On a radio-controlled rock crawler, this case holds the two gears that lower the drive from a half shaft to a rear wheel, and joins them to the axle. Measure from the pin at the half shaft's outer end, y outward, z up. The axle ends in a spigot 13 wide and 24 high, from y = -27 to -15, with M3 cross holes at y = -20, z = ±8.5. A 10 x 15 x 4 bearing sits on the shaft's axis at y = -1 to 3, and a 5 x 11 x 4 one at z = -14.4, y = 9 to 13. The gears reach radii of 5.5 and 10.9 mm. A cover closes the case at y = 17, with M2.5 screws at x = ±11.6, z = -1 and x = ±12.4, z = -24. Beyond y = 9 the wheel leaves a radius of 25.7 mm round the lower axis. A jammed wheel twists the case by 8.5 N m, in mud and water. We need 8,000 a year.

The neighbours fix the axes, so the work lies in the walls and in how the piece leaves its mould. Milling a chamber, two bearing seats and a rectangular socket 8,000 times would be dear; glass-filled nylon is moulded in one shot and doesn't rust. Everything draws along y: the chamber narrows inward from the cover's face to the seats, and the socket opens the other way. Only the two cross holes need a slide. One edge needs care: a chamfer of 0.3 mm at the upper seat would reach a radius of 7.79 mm and catch 0.17 behind the chamber's wall, which has narrowed to 7.62 there. That chamfer is therefore 0.1 mm, and ends at 7.59, just inside the wall.

The socket takes the outer 10 mm of the spigot, with 0.1 mm of play a side and walls of 2.4. The jam torque presses its long faces with 6 x 8,500 / (9.3 x 24²) = 9.5 MPa, which the nylon bears easily. Between socket and bearing, a pocket of 11 x 21.6 mm lets the shaft through and avoids a thick block that would sink. The chamber's wall is 2 mm, which keeps the top 24.2 mm from the lower axis, inside the wheel's limit. The bearing seats are 0.03 tight, with a chamfer of 0.1 at the upper one and 0.3 at the lower. The cover's screws form their threads in bosses 6 mm across.

CAD program (build123d, mm):

```python
"""Rear portal case."""

from functools import cache
from math import acos, atan2, cos, radians, tan
from build123d import *

DRAFT = 0.75
PILOT = {2: 1.6, 2.5: 2.0, 3: 2.4}  # holes in which a screw forms its thread
CLEAR = {2: 2.2, 2.5: 2.7, 3: 3.2}
SIDES = (-1, 1)
STUB_BEARING = (5, 11, 4)  # MR115, behind the portal gear
LARGE_BEARING = (10, 15, 4)  # 6700
BEARING_W = 4
SEAT_PRESS, LEAD_IN = 0.03, 0.3  # a moulded seat is so much tighter than its bearing, and has this chamfer
CUP_LEAD_IN = 0.1  # the upper seat's chamfer; a larger one would lie behind the chamber's drafted wall
PORTAL_MODULE = 0.9
PORTAL_TEETH = (9, 23)
DROP = PORTAL_MODULE * sum(PORTAL_TEETH) / 2
PORTAL_BACK = -2.5
PORTAL_SPLIT = 17
PORTAL_R = (9.8, 14.6)  # round the pinion and round the wheel
CUP_BEARING_Y = -1
STUB_BEARING_Y = 9
PORTAL_SCREWS = [(s * x, z) for s in SIDES for x, z in ((11.6, -1), (12.4, -24))]
SOCKET_Y, SPIGOT, SPIGOT_SCREW_Z = (-25, -15), (13, 24), 8.5
SOCKET = (18, 29)


def place(axis, u, v, w):
    """The point at u, v across an axis and w along it. Across x lie y and z, across y lie x and z, across z lie x and y."""
    return Vector({"x": (w, u, v), "y": (u, w, v), "z": (u, v, w)}[axis])


def rect(u0, u1, v0, v1, r=0):
    return [(u0, v0, r), (u1, v0, r), (u1, v1, r), (u0, v1, r)]


def disc(u, v, d):
    return [(u, v, d / 2)]


def both(half):
    """An outline that is symmetric about u = 0, from one half of it."""
    return [*half, *((-c[0], *c[1:]) for c in reversed(half))]


def egg(top, low, drop):
    """The outline round two circles: radius top at the origin, radius low drop below it."""
    lean = acos((low - top) / drop)
    return both([(top * tan(lean / 2), top, top), (low / tan(lean / 2), -drop - low, low)])


def outline(axis, corners, w, inset=0):
    """A closed sketch line through corners (u, v, radius), moved inward by inset. One corner alone is a circle."""
    if len(corners) == 1:
        (u, v, r), = corners
        return Wire.make_circle(r - inset, Plane(place(axis, u, v, w), x_dir=place(axis, 1, 0, 0), z_dir=place(axis, 0, 0, 1)))
    points = [complex(*c[:2]) for c in corners]
    hand = 1 if sum((a.conjugate() * b).imag for a, b in zip(points, points[1:] + points[:1])) > 0 else -1
    arcs = []
    for before, p, after, corner in zip(points[-1:] + points[:-1], points, points[1:] + points[:1], corners):
        a, b = (p - before) / abs(p - before), (after - p) / abs(after - p)
        turn = atan2((b / a).imag, (b / a).real)
        p += inset * hand * 1j * (a + b) / (1 + cos(turn))
        r = corner[2] - inset * (1 if turn * hand > 0 else -1) if len(corner) > 2 and corner[2] else 0
        reach = r * tan(abs(turn) / 2)
        crown = p + (b - a) / abs(b - a) * r * (1 / cos(turn / 2) - 1) if r else p
        arcs.append([place(axis, q.real, q.imag, w) for q in (p - a * reach, crown, p + b * reach)])
    edges = []
    for arc, following in zip(arcs, arcs[1:] + arcs[:1]):
        if (arc[0] - arc[2]).length > 1e-5:
            edges.append(Edge.make_three_point_arc(*arc))
        if (arc[2] - following[0]).length > 1e-5:
            edges.append(Edge.make_line(arc[2], following[0]))
    return Wire(edges)


def prism(axis, corners, span, inset=0):
    return Solid.extrude(Face(outline(axis, corners, span[0], inset)), place(axis, 0, 0, span[1] - span[0]))


def drafted(axis, corners, span, parting=None, neutral=None, draft=DRAFT, inset=0):
    """An outline extruded along an axis over span. It narrows away from the parting (the span's start) and has its size at neutral."""
    lo, hi = sorted(span)
    parting = min(max(span[0] if parting is None else parting, lo), hi)
    inset -= 0 if neutral is None else abs(neutral - parting) * tan(radians(draft))
    halves = []
    for end in {lo, hi} - {parting}:
        straight, way = prism(axis, corners, (parting, end), inset), place(axis, 0, 0, end - parting).normalized()
        walls = [face for face in straight.faces() if abs(face.normal_at().dot(way)) < 0.5]
        halves.append(straight.draft(walls, Plane(place(axis, 0, 0, parting), z_dir=way), draft))
    return halves[0].fuse(halves[1], glue=True) if halves[1:] else halves[0]


def pad(axis, corners, span, **draft):
    add(drafted(axis, corners, span, **draft))


def pocket(axis, corners, span, **draft):
    add(drafted(axis, corners, span, **draft), mode=Mode.SUBTRACT)


def bosses(axis, centres, d, span, **draft):
    add([drafted(axis, disc(u, v, d), span, **draft) for u, v in centres])


def holes(axis, centres, d, span):
    add([prism(axis, disc(u, v, d), span) for u, v in centres], mode=Mode.SUBTRACT)


def deep_holes(axis, centres, d, span):
    """Cored holes that narrow from the span's start and have their size half way down."""
    add([drafted(axis, disc(u, v, d), span, neutral=sum(span) / 2) for u, v in centres], mode=Mode.SUBTRACT)


def funnel(axis, u, v, d, mouth, floor, size=LEAD_IN):
    """The chamfer at the mouth of a hole of diameter d."""
    return Solid.make_cone(d / 2 + size, d / 2, size, Plane(place(axis, u, v, mouth), z_dir=place(axis, 0, 0, floor - mouth)))


def seats(axis, centres, bearing_size, mouth, floor, lead=LEAD_IN):
    """Moulded seats, into which bearings are pressed down to the floor."""
    d = bearing_size[1] - SEAT_PRESS
    holes(axis, centres, d, (mouth, floor))
    add([funnel(axis, u, v, d, mouth, floor, lead) for u, v in centres], mode=Mode.SUBTRACT)


CHAMBER = egg(PORTAL_R[0] - 2, PORTAL_R[1] - 2, DROP)
SPIGOT_SCREWS = [(sum(SOCKET_Y) / 2, s * SPIGOT_SCREW_Z) for s in SIDES]


def portal_cup():
    """The gear chamber, two bearing seats, four screw bosses."""
    span = (PORTAL_BACK, PORTAL_SPLIT)
    pad("y", egg(*PORTAL_R, DROP), span, parting=0)
    bosses("y", PORTAL_SCREWS, 6, span, parting=0)
    pocket("y", CHAMBER, (PORTAL_SPLIT, 0))
    bosses("y", [(0, 0)], 18.6, (0, CUP_BEARING_Y + BEARING_W))
    add(drafted("y", disc(0, -DROP, 15), (0, STUB_BEARING_Y + BEARING_W)) - drafted("y", disc(0, 0, 15.9), (PORTAL_SPLIT, CUP_BEARING_Y + BEARING_W)))
    seats("y", [(0, 0)], LARGE_BEARING, CUP_BEARING_Y + BEARING_W, CUP_BEARING_Y, CUP_LEAD_IN)
    holes("y", [(0, 0)], 13.4, (PORTAL_BACK, 0))
    seats("y", [(0, -DROP)], STUB_BEARING, STUB_BEARING_Y + BEARING_W, STUB_BEARING_Y)
    pocket("y", disc(0, -DROP, 9.4), (STUB_BEARING_Y, 0))
    deep_holes("y", PORTAL_SCREWS, PILOT[2.5], (PORTAL_SPLIT, PORTAL_SPLIT - 11))


def socket_room():
    """It has 0.1 of play a side, and a chamfer at its mouth."""
    (x, z), lead = (size / 2 + 0.1 for size in SPIGOT), 0.7
    mouth = drafted("y", rect(-x - lead, x + lead, -z - lead, z + lead, 0.3 + lead), (SOCKET_Y[0], SOCKET_Y[0] + lead), draft=45)
    return drafted("y", rect(-x, x, -z, z, 0.3), SOCKET_Y, neutral=SOCKET_Y[1]) + mouth


def socket():
    """The pocket that takes the axle's rectangular end, with its two cross screws."""
    add(socket_room(), mode=Mode.SUBTRACT)
    holes("x", SPIGOT_SCREWS, CLEAR[3], (-SOCKET[0], SOCKET[0]))


@cache
def make_rear_portal_case():
    with BuildPart() as case:
        pad("y", rect(-SOCKET[0] / 2, SOCKET[0] / 2, -SOCKET[1] / 2, SOCKET[1] / 2, 3), (0, SOCKET_Y[0]), neutral=SPIGOT_SCREWS[0][0])
        portal_cup()
        socket()
        pocket("y", rect(-5.5, 5.5, -10.8, 10.8, 2), (SOCKET_Y[1], PORTAL_BACK))
    return case.part


result = make_rear_portal_case()
```
